A robot's cables rise through the middle of its base axis, where gears run in grease. A fixed tube has to keep the two apart. Heights are from its seat in the base.

- Seat: a recess 144 mm across and 6 mm deep, with six M6 threads on a 124 mm circle, which run through the floor to the dry side, and a 96 mm hole in its middle.
- From 46 to 210 mm up, a sleeve of 108 mm bore spins round the tube at up to 600 rpm and must not touch it.
- From 212 to 224 mm, a 100 × 120 × 12 lip seal turns round it with the arm, at up to 100°/s.
- A plastic liner hangs in the upper end. It is 87 mm outside, with a band of 88.1 mm over the 30 mm below its 98 mm head, and the band must grip.
- Grease outside, dry inside; 300 a year.

The seal fixes the outside at 100 mm. I keep that diameter from the flange up to the lead-in at the top, which leaves 4 mm to the spinning sleeve. The seal's land is plunge-ground after turning, because turned feed marks are a fine thread that can carry grease past the lip.

The bore is 87.6 mm. The liner's body slides in with 0.6 mm of play and its band is pressed by 0.5 mm. That leaves a 6.2 mm wall, stiff enough to turn cleanly over this length. A bore of 88 mm would press the band by only 0.1 mm, and it would lose its grip in the cold: a liner of acetal shrinks by about 0.009 mm a degree more than the steel, so 12 degrees of cooling use up 0.1 mm. To use up 0.5 mm takes some 55 degrees, which also leaves something for the creep of acetal.

The tube ends at 236 mm, 12 mm past the seal, so the lip never runs near the end and the liner's head has an edge to sit on. But the seal has to come down over this end, and a plain 0.5 mm chamfer could cut or fold its lip. So the end has a 20° lead-in from 100 down to 94.5 mm, over the top 7.5 mm, polished and free of burrs; the land still runs 4.5 mm past the seal. The liner is already in when the seal comes down, so its 98 mm head would meet the lip before the lead-in does. I ask the liner's designer to bring that head down to 94 mm, which still rests on the tube's end.

The flange is 8 mm thick and fits the recess with 0.06 mm of play, which centres the tube under the seal. It has six plain 6.6 mm holes. Tube and flange are turned in one piece from hollow C45 bar, so there is no joint between them through which grease could creep. It could still creep under the flange and down the screws' threads, so the seat gets flange sealant and the screws get thread locker, which seals them too.

CAD program (CadQuery, mm):

```python
"""Cable tube."""

import cadquery as cq

CHAMFER = 0.5
PLAY = 0.06  # off the diameter of pilots and running shafts
SCREW_CLEAR = 6.6
TUBE_BOLTS = (6, 62)  # count, and radius of their circle
TUBE_BORE = 87.6  # presses the liner's band by 0.5, so that it still grips in the cold
TUBE_LENGTH = 236
SEAL_LEAD_IN = (94.5, 7.5)  # diameter at the tube's end, and length: 20 degrees, polished, for the seal's lip
FLANGE = (144 - PLAY, 8)  # diameter and thickness
TUBE_DIAMETER = 100

# The half section: (radius, z)
CABLE_TUBE = [
    (TUBE_BORE / 2, 0),
    (FLANGE[0] / 2, 0),
    (FLANGE[0] / 2, FLANGE[1]),
    (TUBE_DIAMETER / 2, FLANGE[1]),
    (TUBE_DIAMETER / 2, TUBE_LENGTH - SEAL_LEAD_IN[1]),
    (SEAL_LEAD_IN[0] / 2, TUBE_LENGTH),
    (TUBE_BORE / 2, TUBE_LENGTH),
]

# Both rims of the flange and both ends of the bore are chamfered
rims = cq.selectors.RadiusNthSelector(-1) + cq.selectors.RadiusNthSelector(0)

result = (
    cq.Workplane("XZ")
    .polyline(CABLE_TUBE)
    .close()
    .revolve(360, (0, 0, 0), (0, 1, 0))
    .edges("%CIRCLE")
    .edges(rims)
    .chamfer(CHAMFER)
    # Clearance holes for the flange's screws
    .copyWorkplane(cq.Workplane("XY", origin=(0, 0, FLANGE[1])))
    .polarArray(TUBE_BOLTS[1], 0, 360, TUBE_BOLTS[0])
    .hole(SCREW_CLEAR)
)
```
